A drone's arm plugs into its fuselage by a hollow metal spigot. Two motor controllers stick out of that spigot and are exposed whenever the arm is off. Design their cover. Measure from the spigot's end face, outward along its axis.

- Spigot bore: 46.4 mm. The fuselage's socket round the cover: 51 mm bore.
- Controllers and wiring lie within a 47 mm circle on the plug's side, and within a 40 mm circle elsewhere.
- A plug carrier, also within the 47 mm circle, fills one side from 10 mm off the axis. Its end face is at 41.6 mm and can take two small screws, 13 mm to each side and 13.5 mm off the axis.
- The plug floats 0.5 mm each way in the carrier. Its 16 x 7 mm body, centred 16 mm off the axis, must pass the cover. Its 19 mm wide shoulder, at 41.5 mm, must be held back.
- A 5 mm screw runs along the axis.
- The mating socket's face is at 44 mm. The heads of the two small screws pass beside it, where there is room to 45.6 mm.
- Handling loads only. 200 a year.

The cover is a thin cup that slides on from the end. Loads are light, so I print it in ASA, standing on its end wall; the opening then faces up.

It is 50.2 mm outside, 0.4 mm clear of the socket all round, with a 1.3 mm wall that leaves 47.6 mm inside. A 46.1 mm collar enters the spigot by 3 mm and centres the open end. The collar is left off on the plug's side, because it has to pass the carrier as the cover goes on. Elsewhere its 43.5 mm bore passes the controllers and wiring.

The 1.6 mm end wall lies against the carrier and stops at 43.2 mm, 0.8 mm short of the socket. Its 17 x 8 mm window lets the plug float 0.5 mm each way, yet is narrower than the plug's shoulder. So the cover also keeps the plug in. A 6 mm hole passes the central screw, and two 2.4 mm holes take the fixing screws. Their heads, 1.8 mm high, end at 45 mm beside the socket, with 0.6 mm to spare.

The model, in FreeCAD:

```python
"""Controller guard. The spigot's end face is at z = -30, and outward is -z; the plug lies toward +y."""

import FreeCAD as App
import Part
from FreeCAD import Vector

CLEAR_M2 = 2.4
SPIGOT_BORE = 46.4
SPIGOT_END = -30
BULKHEAD_Z = -79
ARM_PLUG_Y = 16
ARM_PLUG_W = 16
ARM_PLUG_H = 7
ARM_PLUG_FLOAT = 0.5
ARM_SOCKET_H = 5
ARM_PLUG_Z = BULKHEAD_Z + ARM_SOCKET_H + 0.6  # the plug stops short of its socket's face, so that the spigot seats
GUARD_D, GUARD_WALL, GUARD_END, GUARD_PILOT, GUARD_SCREWS = 50.2, 1.3, 1.6, 3, [(-13, 13.5), (13, 13.5)]
GUARD_FLOOR = ARM_PLUG_Z + 0.2 + GUARD_END
SPREADER_W = 20
SPREADER_BORE = 6


def half_section(points):
    """Half the section of a turned piece."""
    corners = [Vector(r, 0, z) for r, z in points]
    return Part.Face(Part.makePolygon(corners + corners[:1]))


def arm_socket_window(z, height, grow=0.1):
    width, depth = ARM_PLUG_W + 2 * grow, ARM_PLUG_H + 2 * grow
    block = Part.makeBox(width, depth, height, Vector(-width / 2, ARM_PLUG_Y - depth / 2, z))
    upright = [e for e in block.Edges if e.BoundBox.ZLength > height / 2]
    return block.makeFillet(2 + grow, upright)


outer, pilot, end, shoulder = GUARD_D / 2, SPIGOT_BORE / 2 - 0.15, GUARD_FLOOR - GUARD_END, SPIGOT_END - 0.2
chamfer = 0.8
guard = half_section([(SPREADER_BORE / 2, end), (outer - chamfer, end), (outer, end + chamfer), (outer, shoulder),
                      (pilot, shoulder), (pilot, SPIGOT_END + GUARD_PILOT),
                      (pilot - GUARD_WALL, SPIGOT_END + GUARD_PILOT), (pilot - GUARD_WALL, shoulder - 1),
                      (outer - GUARD_WALL, shoulder - 3.5), (outer - GUARD_WALL, GUARD_FLOOR),
                      (SPREADER_BORE / 2, GUARD_FLOOR)]).revolve(Vector(0, 0, 0), Vector(0, 0, 1), 360)

# the pilot is left off where it has to pass the plug carrier
y0 = SPREADER_W / 2 - 1
passage = Part.makeCylinder(outer - GUARD_WALL, -GUARD_FLOOR, Vector(0, 0, GUARD_FLOOR)).common(
    Part.makeBox(2 * outer, outer - y0, -GUARD_FLOOR, Vector(-outer, y0, GUARD_FLOOR)))
guard = guard.cut(passage)

guard = guard.cut(arm_socket_window(end, GUARD_END, ARM_PLUG_FLOAT))
for x, y in GUARD_SCREWS:
    guard = guard.cut(Part.makeCylinder(CLEAR_M2 / 2, GUARD_END, Vector(x, y, end)))

result = guard.removeSplitter()
Part.show(result)
```
